Mains connections in a drinking fountain need a cover that keeps fingers and drips away. It stands at the front of a steel shelf. x is from the cabinet's middle, depth is back from the shelf's front face, and height is from its top.

- It covers a cord entry at x = -42, depth 20 mm, and two earth screws at x = -74, depths 13 and 33 mm.
- It carries a thermostat, 44 wide, 36 high and 30 mm deep, centred at x = 18, height 23 mm. Two M4 screws sit 14 mm to either side of its 6 mm spindle, which is set from the front.
- Compressor leads leave to the rear at x = -22 and the thermostat's sensing tube at x = 26, both at height 23 mm, through grommets for 14 mm holes.
- The shelf's front has a 24 mm downturned flange with screw holes for No. 8 screws at x = -68 and 28, height -15 mm.
- The compressor's feet start at depth 59 mm. Its terminal cover overhangs from depth 36 mm, at height 58 mm.
- 3,000 a year.

The shelf already closes the underside, so the cover needs only a roof and four walls. It is cut and folded from one piece of 1.52 mm galvanised steel, which holds the thermostat firmly and needs no paint.

Outside it is 136 mm wide, 49.5 mm deep and 46 mm high above the shelf. That stays 11 mm in front of the compressor's feet and 12 mm below the terminal cover. The thermostat has 3.5 mm of room under the roof.

The front wall is longer and laps 24 mm down over the shelf's flange. Two screws through 5.4 mm holes hold the box there, where a fitter can reach them from the front. The thermostat's screw holes and an 8 mm hole for its spindle are in the same wall.

Two 14 mm holes in the rear wall take the grommets. The corners aren't welded, which leaves slits of about 4 mm. The roof has no holes, so most drips run off outside. At each corner, though, the slit is also open from above, about 3 mm square inside the walls, and a drip there would land beside the mains connections. All four slits are therefore filled from top to bottom with neutral-cure silicone sealant after folding; the acetic kind attacks zinc. The sealant is smoothed off flush with the foot of the side walls, so that the box still sits down on the shelf, and it cures before the thermostat goes in. The model below shows the steel alone.

CAD program (FreeCAD, mm):

```python
"""Control box, placed as in the cabinet: the shelf's top is at z = 300 and its front face at y = -118, and y runs to the rear."""

import FreeCAD as App
import Part
from FreeCAD import Vector
import math

FRAME_T = 1.52
BEND_R = 2
FLANGE = 24
SHELF = 300
SHELF_FRONT = -118
CLEAR = 5.4
M4_CLEAR = 4.5
COMPRESSOR = Vector(-22, 38, 0)
BOX_LEFT, BOX_RIGHT, BOX_REAR, BOX_TOP = -88, 48, -70, 346
CONTROL = Vector(18, SHELF_FRONT, 323)
LEAD_HOLE, BULB_HOLE = (COMPRESSOR.x, CONTROL.z), (CONTROL.x + 8, CONTROL.z)
BOX_SCREWS = [(x, SHELF - 15) for x in (BOX_LEFT + 20, BOX_RIGHT - 20)]
CONTROL_SCREWS = [(CONTROL.x + s * 14, CONTROL.z) for s in (-1, 1)]


def flange(a, b, t, length):
    """A flange folded down from the edge a to b of a level sheet, with its metal to the left.
    The length of its leg is along the sheet's middle, from the corner of the unrounded bend."""
    run = b - a
    up = Vector(0, 0, 1)
    out = run.cross(up).normalize()
    outer = BEND_R + t
    end = t / 2 - length

    def point(u, v):
        return a + out * u + up * v

    def bend(r):
        m = r * math.sqrt(0.5)
        return Part.Arc(point(0, r - BEND_R), point(m, m - BEND_R), point(r, -BEND_R)).toShape()

    profile = Part.Wire([
        Part.makeLine(point(-1, 0), point(0, 0)),
        bend(BEND_R),
        Part.makeLine(point(BEND_R, -BEND_R), point(BEND_R, end)),
        Part.makeLine(point(BEND_R, end), point(outer, end)),
        Part.makeLine(point(outer, end), point(outer, -BEND_R)),
        bend(outer),
        Part.makeLine(point(0, t), point(-1, t)),
        Part.makeLine(point(-1, t), point(-1, 0)),
    ])
    return Part.Face(profile).extrude(run)


def holes(points, y, diameter):
    """Drills 12 long that run to the rear from y, at points (x, z)."""
    return [Part.makeCylinder(diameter / 2, 12, Vector(x, y, z), Vector(0, 1, 0)) for x, z in points]


web = BOX_TOP - FRAME_T
back, wall = BEND_R + FRAME_T, BOX_TOP - FRAME_T / 2 - SHELF
x0, x1, y0, y1 = BOX_LEFT + back, BOX_RIGHT - back, SHELF_FRONT + BEND_R, BOX_REAR - back
corners = [Vector(x0, y0, web), Vector(x1, y0, web), Vector(x1, y1, web), Vector(x0, y1, web)]

box = Part.Face(Part.makePolygon(corners + corners[:1])).extrude(Vector(0, 0, FRAME_T))
flanges = []
for start, end, length in zip(corners, corners[1:] + corners[:1], (wall + FLANGE, wall, wall, wall)):  # the front laps the shelf's flange
    relief = (end - start).normalize()  # the corner slits are filled with neutral-cure silicone sealant after folding
    flanges.append(flange(start + relief, end - relief, FRAME_T, length))
box = box.multiFuse(flanges)

front = SHELF_FRONT - FRAME_T
rear = BOX_REAR - 6
drills = holes(BOX_SCREWS, front, CLEAR)
drills += holes(CONTROL_SCREWS, front, M4_CLEAR)
drills += holes([(CONTROL.x, CONTROL.z)], front, 8)
drills += holes([LEAD_HOLE, BULB_HOLE], rear, 14)

result = box.cut(drills).removeSplitter()
Part.show(result)
```
